This is the upper cutting blade of left-handed hairdressing shears. Datum: pivot axis at x = y = 0, sliding plane at z = 0, tip toward +x, edge toward +y.

- Handle: joins at x = -16, 14.2 mm wide, top at z = 3.
- Pivot screw: 3.96 mm round with flats at y = ±1.5, up to z = 1.2, then 3.5 mm. It must slide but not turn.
- Disc spring, 8 mm across: stands on its rim at z = 1.5 and needs centring. On it lies an 8.6 mm click plate, keyed to the screw, and on that turns an 8.6 mm dial, its underside at z = 2.24.
- Opposing blade: slides below z = 0, clamped with about 20 N. Its spine covers this edge when closed, at y = 7.1, 5.6 and 1.75 for x = -16, 37.5 and 91.
- Tip at x = 91, with at least 70 mm of edge. The edges touch at one point only.
- Load: 96 N at x = 40.
- Wet hair, disinfectant, daily oil. Stock stainless, no high-carbon knife grades.
- 3,000 a year.

The edge needs hardness and the salon needs stainless, so I use 420, laser cut from 4 mm plate, hardened to 55 HRC and ground to 3 mm, which leaves 0.5 mm a side to clean off scale and warp.

The inner face stays flat from x = -16 to -8, as a ride against the other blade. Beyond that it is bowed 0.2 mm, so the clamp presses the edges together, and hollowed so that only a 0.5 mm land rubs. The convex outer face rolls into a 44 degree edge. At the tip the edge lies at y = 0.95, which leaves 0.8 mm of cover.

The keyed hole is 4.01 × 3.05 mm, with 0.05 mm of play for sliding. It is broached before hardening. A 9 mm recess clears the dial by 0.2 mm a side, and an 8.2 mm step, 0.15 mm deep, centres the spring.

The recess weakens the section at the pivot, but 96 N × 40 mm over about 76 mm³ is only some 50 MPa.

The model, in FreeCAD:

```python
"""Finger blade."""

from math import radians, tan
import FreeCAD as App
import Part
from FreeCAD import Vector

BLADE_T = 3
WELD_X = -16  # butt weld to the handle, polished flush outside
HEEL_X, TIP_X = 10.4, 91
WELD_W, TIP_W, BELLY = 14.2, 3.5, 1.2  # across both spines of the closed pair, which swell by the belly
EDGE_SETBACK = 0.7
TIP_R, POINT_R = 1, 0.4  # the tip's corners at spine and edge
SPINE_R = 0.7
HEEL_T, TIP_T, CREST_SWELL = 2.95, 1.2, 0.45  # top of the convex face
PLUNGE_Y, PLUNGE_ROLL, PLUNGE_ANGLE = -2, 12, 60  # the wedge-shaped slope of the shoulder
ROLL_ANGLE, EDGE_STOCK = 48, 0.1  # the convex face runs out at this angle, which leaves an edge of 44 degrees this far inside the blank
RIDE_X, BOW, BOW_LEAN = -8, 0.2, 0.3  # the set before tensioning, more curved where the blade is thin
HOLLOW_SLOPE, EDGE_LAND = 0.025, 0.5  # the hollow's depth over its half width, and the land along the edge
JOURNAL_D = 3.96
FLATS, KEY_R = 3, 0.7  # two flats key the screw in finger blade and click plate
BLADE_PLAY = 0.05
RECESS_D, RECESS_Z = 9, 1.5
GUIDE_D, GUIDE_H = 8.2, 0.15  # a step on the recess's floor centres the disc spring, with the clearance of DIN 2093
TOUCH_X = TIP_X - POINT_R
PLUNGE = App.Placement(
    Vector(HEEL_X, PLUNGE_Y, BLADE_T), App.Rotation(Vector(1, 0, 0), -PLUNGE_ROLL)
) * App.Placement(Vector(0, 0, 0), App.Rotation(Vector(0, 1, 0), PLUNGE_ANGLE))


def stations(start, end, count=6):
    return [start + (end - start) * k / (count - 1) for k in range(count)]


def swelling(x, start, end, swell):
    """Height at x of a parabola between two points."""
    t = (x - start[0]) / (end[0] - start[0])
    return start[1] + (end[1] - start[1]) * t + 4 * swell * t * (1 - t)


def side_y(x, side):
    """Where the blank's edge (1) or spine (-1) lies at x."""
    return side * swelling(x, (WELD_X, WELD_W / 2), (TIP_X, TIP_W / 2 - EDGE_SETBACK * (side > 0)), BELLY)


def crest_z(x):
    return swelling(x, (HEEL_X, HEEL_T), (TIP_X, TIP_T), CREST_SWELL)


def bow_z(x):
    """How far the inner face stands back from the line through ride and tip."""
    t = (x - RIDE_X) / (TOUCH_X - RIDE_X)
    return 4 * BOW * t * (1 - t) * (1 + BOW_LEAN * (2 * t - 1))


def hollow_y(x):
    """Half the hollow's width."""
    return side_y(x, 1) - EDGE_STOCK - EDGE_LAND


def hollow_z(x, y):
    return bow_z(x) + HOLLOW_SLOPE * (hollow_y(x) - y**2 / hollow_y(x))


def convex_corners(x):
    """What spans the convex face at x: it is level at the spine, and rolls on through the edge."""
    top, foot, edge = crest_z(x), bow_z(x) - 2 * EDGE_STOCK, side_y(x, 1) + EDGE_STOCK
    return [
        Vector(x, side_y(x, -1) - SPINE_R, top),
        Vector(x, edge - (top - foot) / tan(radians(ROLL_ANGLE)), top),
        Vector(x, edge, foot),
    ]


def spline(points):
    curve = Part.BSplineCurve()
    curve.interpolate(points)
    return curve.toShape()


def loft(sections):
    return Part.makeLoft(sections, True, False, False, 8)


def blade_side(side):
    """Points of the edge (1) or the spine (-1), from weld to tip."""
    return [Vector(x, side_y(x, side), 0) for x in stations(WELD_X, TIP_X, 3)]


def blade_outline():
    edge, spine = blade_side(1), blade_side(-1)
    return Part.Wire([
        spline(edge),
        Part.makeLine(edge[-1], spine[-1]),
        spline(spine[::-1]),
        Part.makeLine(spine[0], edge[0]),
    ])


def tip_corner(side, r):
    """Cutter that rounds the tip's corner at the edge (1) or the spine (-1)."""
    curve = spline(blade_side(side))

    # Halve the interval until the arc touches both the side and the tip
    low, high = 0.9 * curve.LastParameter, curve.LastParameter
    for _ in range(50):
        middle = (low + high) / 2
        start = curve.valueAt(middle)
        centre = start + curve.tangentAt(middle).cross(Vector(0, 0, side)) * r
        if centre.x < TIP_X - r:
            low = middle
        else:
            high = middle

    end = Vector(TIP_X, centre.y, 0)
    crown = centre + ((start - centre) + (end - centre)).normalize() * r
    outside = start.y + side * r
    arc = Part.Arc(start, crown, end).toShape()
    sides = Part.makePolygon([
        end,
        Vector(TIP_X + r, end.y, 0),
        Vector(TIP_X + r, outside, 0),
        Vector(start.x, outside, 0),
        start,
    ])
    corner = Part.Face(Part.Wire([arc] + sides.Edges)).extrude(Vector(0, 0, 2 * BLADE_T))
    return corner.translated(Vector(0, 0, -BLADE_T))


def convex_section(x):
    spine, _, edge = corners = convex_corners(x)
    curve = Part.BezierCurve()
    curve.setPoles(corners)
    sides = Part.makePolygon([
        edge,
        Vector(x, WELD_W, edge.z),
        Vector(x, WELD_W, 2 * BLADE_T),
        Vector(x, spine.y, 2 * BLADE_T),
        spine,
    ])
    return Part.Wire([curve.toShape()] + sides.Edges)


def hollow_section(x):
    points = [Vector(x, y, hollow_z(x, y)) for y in stations(-2 * hollow_y(x), 2 * hollow_y(x), 3)]
    return Part.Wire([spline(points), Part.makeLine(points[-1], points[0])])


def blade():
    """What both blades share."""
    blank = Part.Face(blade_outline()).extrude(Vector(0, 0, BLADE_T))
    beyond_shoulder = Part.makeBox(TIP_X, 2 * TIP_X, 2 * TIP_X, Vector(HEEL_X, -TIP_X, -TIP_X))
    above_plunge = Part.makeBox(2 * TIP_X, 2 * TIP_X, TIP_X, Vector(-TIP_X, -TIP_X, 0))
    above_plunge.Placement = PLUNGE
    top_sides = [
        e for e in blank.Edges
        if e.BoundBox.ZMin > BLADE_T / 2 and isinstance(e.Curve, Part.BSplineCurve)
    ]
    tang = blank.makeFillet(SPINE_R, top_sides).cut(beyond_shoulder).cut(above_plunge)

    # Convex outer face, rounded spine and blunt tip
    convex = loft([convex_section(x) for x in stations(HEEL_X - 1, TIP_X + 1)])
    part = blank.common(beyond_shoulder).cut(convex)
    spine = min(part.Faces, key=lambda f: f.CenterOfMass.y)
    spine_top = max(spine.Edges, key=lambda e: e.CenterOfMass.z)
    part = (
        part.makeFillet(SPINE_R, [spine_top])
        .cut(tip_corner(-1, TIP_R))
        .cut(tip_corner(1, POINT_R))
        .fuse(tang)
    )

    # The bow, which the tension springs half flat to press the edges together, is ground in and not hammered
    points = [Vector(x, WELD_W, bow_z(x)) for x in stations(WELD_X - 1, TIP_X + 1, 12)]
    below = Part.makePolygon([points[-1], Vector(0, WELD_W, -BLADE_T), points[0]])
    bow = Part.Face(Part.Wire([spline(points)] + below.Edges)).extrude(Vector(0, -2 * WELD_W, 0))

    # Hollow from the ride to the tip, which leaves a land along edge and spine
    hollow = loft([hollow_section(x) for x in stations(RIDE_X, TIP_X + 1)])
    return part.cut(bow).cut(hollow)


def key_hole(d, play):
    """Length, width and corner radius of a hole that fits the screw's flats where it is d across."""
    return d + play, FLATS + play, KEY_R


key_l, key_w, key_r = key_hole(JOURNAL_D, BLADE_PLAY)
key = Part.makeBox(key_l, key_w, BLADE_T, Vector(-key_l / 2, -key_w / 2, 0))
key = key.makeFillet(key_r, [e for e in key.Edges if e.BoundBox.ZLength > BLADE_T / 2])

recess = Part.makeCylinder(RECESS_D / 2, BLADE_T - RECESS_Z - GUIDE_H, Vector(0, 0, RECESS_Z + GUIDE_H))
guide = Part.makeCylinder(GUIDE_D / 2, BLADE_T - RECESS_Z, Vector(0, 0, RECESS_Z))

result = blade().cut(recess).cut(guide).cut(key)
Part.show(result)
```
